Between the two steel side plates of a jib's head, a cross member must keep them square and give the arm a seat while it is bolted in.

Take x forward from the slew axis and z up from the arm's centre line, in mm. The plates are 12 thick and 82 apart. At x = 175 to 190 they reach down to about z = -314. Two 12 mm decks, centred at z = -191 and -294, run forward from the slew shaft and end at x = 175 against this part. The arm's rear bar, 32 square, spans x = 174 to 206 with its underside at z = -102; arm and hoist weigh about 1 kN. A 6 mm cable passes at z = -145 through a grommet for a 24 mm hole in a 12 mm panel.

With the arm folded square, the head is twisted by 4.8 kN m. Yearly need: 200.

I make it a plain S355 plate, laser cut and welded to both side plates and both decks. It closes the front of the box that they form.

The box is 94 mm wide and 103 mm high between wall centres, so the twist runs round it as 4.8 kN m / (2 × 94 × 103 mm²) = 248 N/mm. In 12 mm of plate that is 21 MPa, and 12 mm also suits the grommet.

The rib is 82 wide, to fill the gap. Its top edge lies at z = -102 and is the arm's seat, which sets the arm's height while the bolts are put in. It can't hold the arm alone: with the hoist on, the centre of mass lies near x = 440, some 250 mm ahead of the rib, so the arm would tip forward with about 1 kN × 0.25 m = 250 N m. The arm must hang in its sling until all four bolts have their nuts on. The rib's lower edge stops at -310, just inside the side plates' edges and 10 mm below the lower deck, which leaves room for weld beads. The cable hole sits above the upper deck, clear of the box.

The model, in CadQuery:

```python
"""Head rib, drawn flat: x runs across the head, y up from the arm's centre line, z forward from the decks' front ends."""

import cadquery as cq

PLATE = 12
GROMMET_HOLE = 24
ARM_W = 80
INNER_H = 140
SLOT_W = ARM_W + 2  # between the head plates
BAR = 32
HEAD_RIB_Z = (-310, -INNER_H / 2 - BAR)
RIB_HOLE_Z = -145

result = (
    cq.Workplane("XY")
    .center(0, sum(HEAD_RIB_Z) / 2)
    .rect(SLOT_W, HEAD_RIB_Z[1] - HEAD_RIB_Z[0])
    .extrude(PLATE)
    .cut(
        cq.Workplane("XY")
        .center(0, RIB_HOLE_Z)
        .circle(GROMMET_HOLE / 2)  # handle cable
        .extrude(PLATE)
    )
)
```
